- Job: closes the top of a welded ultra-high-vacuum box and carries its inlet neck. It goes on last, over finished wiring, so its outer seam can be welded only from outside.
- Datum: vertical axis of the box.
- Below: four upright 304L walls, 5 mm thick, with outer faces on a 306 x 200 mm rectangle centred on the axis.
- Above: a 304L neck, 152.4 mm outside and 146.4 mm bore, stands on the plate on the axis. It is welded from inside, and all pumped gas passes through it.
- Also above: four lifting bosses with 17 mm feet, on 281 x 177 mm, each pulling up to 330 N.
- Loads: 1 bar from outside; the closed neck pushes down with 1.8 kN.
- Environment: bakes to 400 °C.
- Quantity: 200 a year.

The plate has to bear atmosphere and still give a sound seam that nobody can reach from inside. I use 304L, like the walls, 5 mm thick. Without a hole, a clamped panel over the 296 x 190 mm opening would see 66 MPa. The welded neck stiffens the edge of the hole.

The outline is laser cut to 306 x 200 mm, flush with the walls. The hole is 146.4 mm, equal to the neck's bore, so no step narrows the gas path and the inner weld lies on a flush edge.

The underside is bevelled 4 mm at 45° on all four sides, on a mill. The plate then rests on only the inner 1 mm of each wall. The rest is an open groove facing outward, through which the torch can fuse the joint right to the vacuum side. A square edge would leave a crack up to 5 mm deep open to the vacuum, which traps gas.

The model, in build123d:

```python
"""Top plate."""

from build123d import *

BODY_W, BODY_L = 306, 200
WALL, BEVEL = 5, 4  # the top plate is bevelled for the closing seam, to a root face of 1
NECK_D = 152.4
NECK_T = 3


def plate(width, length, t, r=0):
    with BuildPart() as part:
        with BuildSketch():
            RectangleRounded(width, length, r) if r else Rectangle(width, length)
        extrude(amount=t)
    return part.part


def make_floor_plate():
    return plate(BODY_W, BODY_L, WALL)


with BuildPart() as part:
    add(make_floor_plate())
    chamfer(part.faces().sort_by(Axis.Z)[0].edges(), BEVEL)
    Hole(NECK_D / 2 - NECK_T)

result = part.part
```
